- The driver presses this with a thumb, perhaps gloved, to stop a charge. It sits in the top of a connector's handle, outdoors.
- Datum: the face of the circuit board below it; heights in mm.
- Opening in the handle: 23.5 wide at one end, 19.5 long, sides leaning in 4°, corners about 4. Its inner edge is at 5.2, its outer edge in a recess floor at 8.8. Below 5.2 there is 1.25 more room all round.
- A silicone seal covers the board: a brim 1 thick, with a low wall up to 2.5 that stands from 0.25 to 1.15 outside the opening's outline. In the middle, a dome 13.6 across, its top at 7.8, presses the switch and pushes the button back.
- Travel: 1.2, under 10 N. The switch must not take a hard thumb's force.
- It goes in from inside the handle. 20,000 a year.

The dome already supplies spring and seal, so the button only has to guide, stop and stay in. I mould it in PC V0 as a hollow cap, 23 x 19 mm, with 0.25 mm of play in the opening.

A flange 1.2 mm thick sits under the opening's inner edge and overlaps it by about 0.95 mm. It stops the button on the way up and keeps it from coming out.

Below the flange a skirt reaches down to 2.2 mm, inside the seal's low wall. After 1.2 mm of travel it lands on the brim, so a hard push goes into the board's face and not through the switch.

The inner roof is at 7.6 mm against the dome's 7.8 mm. That 0.2 mm of preload stops rattling. The top is at 9.4 mm: 0.6 mm proud of the recess, easy to find by feel, and 0.6 mm below it when pressed.

The part in FreeCAD (millimetres):

```python
"""Button."""

import math

import FreeCAD as App
import Part
from FreeCAD import Vector

DRAFT = 1
BUTTON_W = 23
BUTTON_L = 19
STROKE = 1.2
BRIM = 1
LEDGE = 5.2
BUTTON_TOP = 9.4
CORNER_R = 4
SIDE_LEAN = 90 - 86


def button_outline(more=0, rise=0):
    lean = math.radians(SIDE_LEAN)
    y = BUTTON_L / 2 - CORNER_R
    # corner centres, at the wide (+y) and the narrow (-y) end
    x_wide = BUTTON_W / 2 - CORNER_R * math.tan(lean) - CORNER_R / math.cos(lean)
    x_narrow = x_wide - 2 * y * math.tan(lean)
    corners = [
        (x_wide, y, -SIDE_LEAN, 90),
        (-x_wide, y, 90, 180 + SIDE_LEAN),
        (-x_narrow, -y, 180 + SIDE_LEAN, 270),
        (x_narrow, -y, 270, 360 - SIDE_LEAN),
    ]
    r = CORNER_R + more
    arcs = []
    for cx, cy, start, end in corners:
        arcs.append([
            Vector(cx + r * math.cos(math.radians(a)),
                   cy + r * math.sin(math.radians(a)), rise)
            for a in (start, (start + end) / 2, end)
        ])
    edges = []
    for i, points in enumerate(arcs):
        edges.append(Part.Arc(*points).toShape())
        edges.append(Part.LineSegment(points[2], arcs[(i + 1) % 4][0]).toShape())
    return Part.Wire(edges)


def drafted(more, rise, height):
    """Outline extruded by height (negative: down), narrowing by DRAFT."""
    inset = abs(height) * math.tan(math.radians(DRAFT))
    return Part.makeLoft(
        [button_outline(more, rise), button_outline(more - inset, rise + height)],
        True, True)


button = drafted(0, LEDGE, BUTTON_TOP - LEDGE)
top_edges = [e for e in button.Edges if e.CenterOfMass.z > BUTTON_TOP - 0.01]
button = button.makeFillet(0.6, top_edges)

flange = drafted(1.2, LEDGE, -1.2)  # flange
skirt = drafted(0, LEDGE, -(LEDGE - BRIM - STROKE))
button = button.fuse([flange, skirt]).removeSplitter()

result = button.cut(drafted(-1.5, 0, BUTTON_TOP - 1.8))
Part.show(result)
```
